The battery at the back of a small robot needs an outer cover that holds it still, lets it swell a little, and comes off with a screwdriver when a school changes the pack. Its holder is a flat plate, 112 × 42 mm with 5 mm corners; from the plate's middle (x to the robot's left, y rearward, z up) two pillars with 1.6 mm pilots end at y 5, at x −51, z 16 and x 51, z −16. The pack lies centrally on the plate, 92 × 37.5 × 17.5 mm and 125 g, with a 2 mm foam pad behind it that wants about 30% squeeze, and its leads leave the end at x −46, turn down beside it and go forward through an opening in the plate, below z −12. The controller's case passes at z 23 as the waist turns, and the 1.8 kg robot may fall backward on this cover; 2,000 a year.

A fall lands on this cover, so I want a tough shell with rounded edges: ABS, injection moulded, 1.4 mm thick, with a 3.5 mm radius round the back.

The foam sets the depth. Pack and squeezed pad need 17.5 + 1.4 = 18.9 mm inside, so the cover is 20.3 mm deep.

It needs no extra ribs to locate the pack. The long walls lie less than 1 mm from its sides, and the two screw tubes, 7.6 mm thick, stand about 1 mm beyond its ends. They are in opposite corners, as the pillars are, so each blocks one end, and the leads have the rest of the 8 mm space beside the pack to turn down.

Following the plate's 42 mm height keeps the top at z 21, 2 mm below the controller's case. Two 2 × 5 screws are all that a pack change needs; a 1 mm floor under each head leaves 4 mm of thread.

The model, in CadQuery:

```python
"""Battery cover. Its walls and its two cups locate the pack; the leads turn down beside the pack's end."""

import math
import cadquery as cq

WALL, FLOOR = 1.4, 1  # covers; under a screw's head, which leaves a 2 x 5 screw two diameters of thread
CLEAR_D = 2.2
WELL_D = 4.4
BATTERY_CASE = (112, 42, 5)
BATTERY_DEPTH = 20.3
Y = cq.Vector(0, 1, 0)


def tan(degrees):
    return math.tan(math.radians(degrees))


def outline(inset):
    width, height, radius = BATTERY_CASE
    return cq.Sketch().rect(height - 2 * inset, width - 2 * inset).vertices().fillet(radius - inset)


def rod(at, diameter, length, draft=0):
    if draft:
        return cq.Workplane(obj=cq.Solid.makeCone(diameter / 2, diameter / 2 + length * tan(draft), length, cq.Vector(*at), Y))
    return cq.Workplane("ZX", origin=at).circle(diameter / 2).extrude(length)


PACK_SEATS = [(s * (BATTERY_CASE[2] - BATTERY_CASE[0] / 2), 5, s * (BATTERY_CASE[1] / 2 - BATTERY_CASE[2])) for s in (1, -1)]  # in two opposite corners


def battery_cover_form(inset=0, edge=3.5, draft=1.5):
    """An outline raised with draft, its edge rounded. With inset, the room inside a wall that thick."""
    low, top = -1 if inset else 0, BATTERY_DEPTH - inset
    sections = [outline(inset + y * tan(draft)).moved(cq.Location(cq.Vector(0, 0, y))) for y in (low, top)]
    return (
        cq.Workplane("ZX")
        .placeSketch(*sections)
        .loft(ruled=True)
        .faces(">Y")
        .edges()
        .fillet(max(edge - inset, 0.5))
    )


cover = battery_cover_form().cut(battery_cover_form(WALL))

# Cups, ended inside the wall that they grow from.
for at in PACK_SEATS:
    cover = cover.union(rod(at, 7.6, BATTERY_DEPTH, 0.6).intersect(battery_cover_form(WALL / 2)))

# The hollow of each cup and the hole in its floor.
for x, y, z in PACK_SEATS:
    cover = cover.cut(rod((x, y + FLOOR, z), WELL_D, 50, 0.6))
    cover = cover.cut(rod((x, y - 0.01, z), CLEAR_D, FLOOR + 1))

result = cover
```
